The control electronics of a sorting robot need a dust- and splash-proof (IP54) housing that sheds 32 W, 10 W of it through its floor into a heat sink below, in air of up to 40 °C; the yearly need is 500. In mm from the robot's turning axis, with z = 0 on four M4 rubber mounts at (−63|197,±161), the room is x −80 to 220, y ±177 and 80 high. It takes M4 screws for the sink at (−10|90,−82|−122), a computer at (79|197,±52) and a relay at (−48|52,±56), press-in board posts, 4.2 mm thick, at (−15|95,±75|±149), and M16-threaded sockets at z = 37, on the +y side at x = −42, −14, 28, 100, 128, 156, 184 and on the −y side at 100, 128, 156, 184; 65 mm posts on its floor above the mounts carry a lid with a 6 mm foam seal, to be squeezed by 2.

Heat and sealing decide this housing. Aluminium 5052 folds without cracking, welds well and spreads heat, so the box is one 1.5 mm sheet, laser cut and folded up on four sides. The corners are welded shut, since an open fold would let in water.

It measures 284 × 344 mm. The walls are 62.5 mm high: 1.5 mm of floor plus the 65 mm posts, less the 4 mm that the squeezed seal needs. Their edges press into the foam all round.

The converters' 10 W crosses only 1.5 mm of metal to the sink. The other 22 W leaves through about 0.27 m² of box and lid. A black powder coat helps it radiate, but is masked under the sink. Sockets get 16.2 mm holes. The computer and relay screw into clinch nuts in 5.4 mm holes, because a 1.5 mm floor is too thin to tap for M4.

The part in build123d (millimetres):

```python
"""Electronics box. z = 0 is the floor under the robot, so the tops of the mounts lie at z = 191."""

import math
from build123d import *

LEDGE_X = 130
LEDGE_Z = 176
LEDGE_HOLE_Y = 161
LEDGE_PITCH = 67
MOUNT_H = 15
BOX_X = 68
BOX_L = 284
BOX_W = 344
BOX_T = 1.5
BOX_POST_L = 65
CORNER_GAP = 0.25
GASKET_T = 6
GASKET_SQUEEZE = 2
BOX_Z = LEDGE_Z + MOUNT_H
BOX_FLOOR = BOX_Z + BOX_T
BOX_TOP = BOX_FLOOR + BOX_POST_L
BOARD_X = 40
BOARD_Y = 112
BOARD_PITCH = (110, 74)
BOARD_LIFTS = {"Power": 14, "Motion": 8}
CONVERTER_Y = 10
SINK_SCREWS = (100, 40)
COMPUTER_X = 138
COMPUTER_PITCH = (118, 104)
RELAY_X = 2
RELAY_PITCH = (100, 112)
SOCKET_Z = 228
SOCKET_HOLE = 16.2
SOCKET_WAYS = {"deck": (-42, 1), "rear": (-14, 1), "deck safety": (28, 1), "front": (100, 1), "drive bus": (128, 1), "camera": (156, 1), "lidar": (184, 1),
               "logic": (100, -1), "coils": (128, -1), "drive safety": (156, -1), "radio": (184, -1)}  # x, side
CLEAR = {3: 3.4, 4: 4.5, 5: 5.5, 6: 6.6, 8: 9, 10: 11}  # ISO 273
CLINCH = {4: (5.4, 7.9, 2), 5: (6.4, 8.7, 2), 6: (8.7, 11, 4)}  # shank, body, height
UP = (0, 0, 1)
DOWN = (0, 0, -1)
FORE = (1, 0, 0)
ON = (Align.CENTER, Align.CENTER, Align.MIN)
SIDES = (1, -1)


def at(point, axis=UP, x=None):
    """A place whose z is the axis; on a wall its y points up."""
    across = Vector(UP).cross(Vector(axis))
    return Location(Plane(origin=point, x_dir=x or (across if across.length > 1e-6 else FORE), z_dir=axis))


def grid(x_pitch, y_pitch):
    return [(i * x_pitch / 2, j * y_pitch / 2) for i in SIDES for j in SIDES]


def each(outer, inner):
    return [a * b for a in outer for b in inner]


MOUNTS = [(x, s * LEDGE_HOLE_Y) for x in (LEDGE_X + LEDGE_PITCH, -LEDGE_X + LEDGE_PITCH) for s in SIDES]
BOARDS = [Pos(BOARD_X, s * BOARD_Y, BOX_Z + lift) for s, lift in zip((-1, 1), BOARD_LIFTS.values())]
STANDOFFS = {name: each([board], [Pos(x, y, -lift) for x, y in grid(*BOARD_PITCH)]) for board, (name, lift) in zip(BOARDS, BOARD_LIFTS.items())}
SINK_AT = at((BOARD_X, CONVERTER_Y - BOARD_Y, BOX_Z), DOWN)
SINK_HOLES = each([SINK_AT], [at((x, y, -BOX_T), DOWN) for x, y in grid(*SINK_SCREWS)])
BOX_NUTS = [(COMPUTER_X + x, y) for x, y in grid(*COMPUTER_PITCH)] + [(RELAY_X + x, y) for x, y in grid(*RELAY_PITCH)]
SOCKETS = [at((x, s * BOX_W / 2, SOCKET_Z), (0, s, 0)) for x, s in SOCKET_WAYS.values()]


def flange(start, end, out, fold, t, leg, angle=90):
    """A bend of radius t and a straight leg, on the sheet's edge from start to end (taken on the face that it folds toward)."""
    start, way = Vector(start), Vector(math.cos(math.radians(angle)), math.sin(math.radians(angle))) * leg
    with BuildPart() as bent:
        with BuildSketch(Plane(start, x_dir=out, z_dir=Vector(out).cross(Vector(fold)))):
            with BuildLine():
                inner, outer = CenterArc((0, t), t, -90, angle), CenterArc((0, t), 2 * t, -90, angle)
                Polyline(inner @ 1, inner @ 1 + way, outer @ 1 + way, outer @ 1)
                Line(inner @ 0, outer @ 0)
            make_face()
        extrude(amount=(Vector(end) - start).length, dir=(Vector(end) - start).normalized())
    return bent.part


def tray(length, width, t, height):
    """A pan with four sides folded up, by its outside sizes; at the corners they stop 0.25 short of each other, and the weld that closes them is not drawn."""
    x, y = length / 2 - 2 * t, width / 2 - 2 * t
    with BuildPart() as pan:
        Box(2 * x, 2 * y, t, align=ON)
        for s in SIDES:
            add(flange((s * x, 0.5 - y, t), (s * x, y - 0.5, t), (s, 0, 0), UP, t, height - 2 * t))
            add(flange((0.5 - x, s * y, t), (x - 0.5, s * y, t), (0, s, 0), UP, t, height - 2 * t))
            with Locations((s * (length - t) / 2, 0, 2 * t)):
                Box(t, width - 2 * (t + CORNER_GAP), height - 2 * t, align=ON)
            with Locations((0, s * (width - t) / 2, 2 * t)):
                Box(length - 2 * (t + CORNER_GAP), t, height - 2 * t, align=ON)
    return pan.part


with BuildPart() as box:
    with Locations((BOX_X, 0, BOX_Z)):
        add(tray(BOX_L, BOX_W, BOX_T, BOX_TOP - BOX_Z - GASKET_T + GASKET_SQUEEZE))
    with Locations(*SOCKETS):
        Hole(SOCKET_HOLE / 2, 2 * BOX_T)
    with Locations(*[(x, y, BOX_Z) for x, y in MOUNTS], *SINK_HOLES):
        Hole(CLEAR[4] / 2, 2 * BOX_T)
    with Locations(*[(x, y, BOX_Z) for x, y in BOX_NUTS]):
        Hole(CLINCH[4][0] / 2, 2 * BOX_T)
    with Locations(*STANDOFFS["Power"], *STANDOFFS["Motion"]):
        Hole(4.2 / 2, 2 * BOX_T)

result = box.part
```
